Design the tyre for a robotic mower's drive wheels. Measure from the wheel's inner face, z outward. The rim is 185 mm across at z 0 and tapers to 184 mm at z 48. A flange of 192 mm stands at its inner edge, 3 mm thick. Six keys, 2.3 mm high, run along the rim from z 1 to z 40, and narrow from 3.2 to 2.4 mm on the way. The axle's height asks for 224 mm over the tread, and there is room for a width of 50 mm. One tyre may have to carry the whole mower, 104 N, and push with 8 N m on wet grass at 20 degrees without tearing up the lawn. It stays outdoors from spring to autumn and must go on without glue. We fit two per mower, so 40,000 a year.

No glue means that the rubber must hold itself. I make the bore 180 mm at its middle, about 2 percent under the rim, so the tyre is stretched on and grips. The six keys take the torque: 8 N m at a radius of 93 mm is 86 N, or 14 N a key. The flange stops it from walking inward.

But the stretch also carries the tread outward. The rim is 184.5 mm at its middle, so the bore grows by 4.5 mm, while the two walls together thin by only 0.3 mm. A tyre moulded at 224 mm over the lugs would measure about 228 mm once fitted, 4 mm too much for the axle's height. So I mould it 4 mm smaller, 202 mm across the tread and 220 mm over the lugs, and the stretch brings it to about 224 mm.

On wet grass a smooth band slips. So cross lugs stand 9 mm over the tread, 7 mm wide at the root and 3 mm at the tip. They have blunt tips, to press into the turf and not slice it. There are two rows of 24, half a pitch apart, so that one row bites while the other is between lugs, and the wheel rolls more evenly.

Natural rubber is tough and elastic enough for the stretch. Outdoors, though, ozone cracks it where it is held stretched, so the compound must contain carbon black, antiozonant and wax, as a car tyre's does. The mould parts between the two rows, and each row draws out of its own half. The width is 48 mm.

The part in build123d (millimetres):

```python
"""Tyre. Two rows of cross lugs, half a pitch apart. Its bore is under size, and is stretched over the rim."""

import math
from build123d import *

ADD, CUT = Mode.ADD, Mode.SUBTRACT
DRAFT = 1.0
PIN_DRAFT = 0.6
WHEEL_R = 112
TYRE_W = 48
TYRE_GROWTH = 2  # the stretch carries tread and lugs so far outward
TREAD_R, LUG_R = 101, WHEEL_R - TYRE_GROWTH  # as moulded
LUGS = 24
LUG_ROOT = 7
LUG_TIP = 3
TYRE_STRETCH = 0.022
RIM_R = 92
RIM_KEYS = 6
RIM_FLANGE = (96, 3)


def slope(degrees):
    return math.tan(math.radians(degrees))


def outline(points, radius=0, plane=Plane.XY):
    """A polygon with round corners, as a face on a plane."""
    face = Face(Wire.make_polygon([(*p, 0) for p in points]))
    face = face if face.normal_at().Z > 0 else Face(Wire.make_polygon([(*p, 0) for p in reversed(points)]))
    return plane * (face.fillet_2d(radius, face.vertices()) if radius else face)


def prism(face, length, draft=0):
    """A flat face drawn along its normal (against it if length is negative), narrowing by the draft."""
    face = face if length > 0 else -face
    way = face.normal_at() * abs(length)
    return Solid.extrude_taper(face, way, draft) if draft else Solid.extrude(face, way)


def cone(d, z0, z1, draft=DRAFT, at=(0, 0)):
    """A pin, boss or hole that is d across at z0 and widens toward z1."""
    plane, high = Plane((*at, z0), z_dir=(0, 0, z1 - z0)), abs(z1 - z0)
    return Solid.make_cone(d / 2, d / 2 + high * slope(draft), high, plane) if draft else Solid.make_cylinder(d / 2, high, plane)


def slab(width, length, z0, z1, radius=0, draft=DRAFT, at=(0, 0)):
    """A pad, rib or pocket that is width by length at z0 and widens toward z1."""
    grow = abs(z1 - z0) * slope(draft)
    corners = [(at[0] + u * (width / 2 + grow), at[1] + v * (length / 2 + grow)) for u, v in ((1, 1), (-1, 1), (-1, -1), (1, -1))]
    return prism(outline(corners, radius and radius + grow, Plane.XY.offset(z1)), z0 - z1, draft)


def turned(profile):
    """A profile of (radius, z) revolved about z."""
    return Solid.revolve(outline(profile, plane=Plane.XZ), 360, Axis.Z)


def rim_keys(play=0.0):
    return [Rot(0, 0, 360 * k / RIM_KEYS) * slab(5 + 2 * play, 2.4 + 2 * play, TYRE_W - 8 + play, 1, draft=PIN_DRAFT, at=(RIM_R - 0.1, 0)) for k in range(RIM_KEYS)]


def rim_form(play=0.0):
    """What the tyre sits on: the rim with its flange and six keys."""
    return cone(2 * RIM_R, TYRE_W, 0, PIN_DRAFT).fuse(cone(2 * (RIM_FLANGE[0] + play), 0, RIM_FLANGE[1], 0), *rim_keys(play))


band = RIM_R * (1 - TYRE_STRETCH)
tip = math.sqrt(LUG_R**2 - (LUG_TIP / 2) ** 2)
lug = [(TREAD_R - 1, -LUG_ROOT / 2), (tip, -LUG_TIP / 2), (LUG_R, 0), (tip, LUG_TIP / 2), (TREAD_R - 1, LUG_ROOT / 2)]
with BuildPart() as tyre:
    add(turned([(RIM_R - 1, 0), (TREAD_R - 2, 0), (TREAD_R - 0.4, 2), (TREAD_R, TYRE_W / 2), (TREAD_R - 0.4, TYRE_W - 2), (TREAD_R - 2, TYRE_W), (RIM_R - 1, TYRE_W)]))
    for way, start in ((1, 0), (-1, 180 / LUGS)):
        with PolarLocations(0, LUGS, start):
            add(prism(outline(lug, plane=Plane.XY.offset(TYRE_W / 2)), way * (TYRE_W / 2 - 1.5), PIN_DRAFT))
    add(rim_form(0.2), mode=CUT)
    add(turned([(RIM_R + 1, RIM_FLANGE[1]), (band + 0.3, RIM_FLANGE[1]), (band, TYRE_W / 2), (band + 0.25, TYRE_W - 4), (RIM_R, TYRE_W), (RIM_R + 1, TYRE_W)]))
    add(rim_keys(0.2), mode=CUT)

result = tyre.part
```
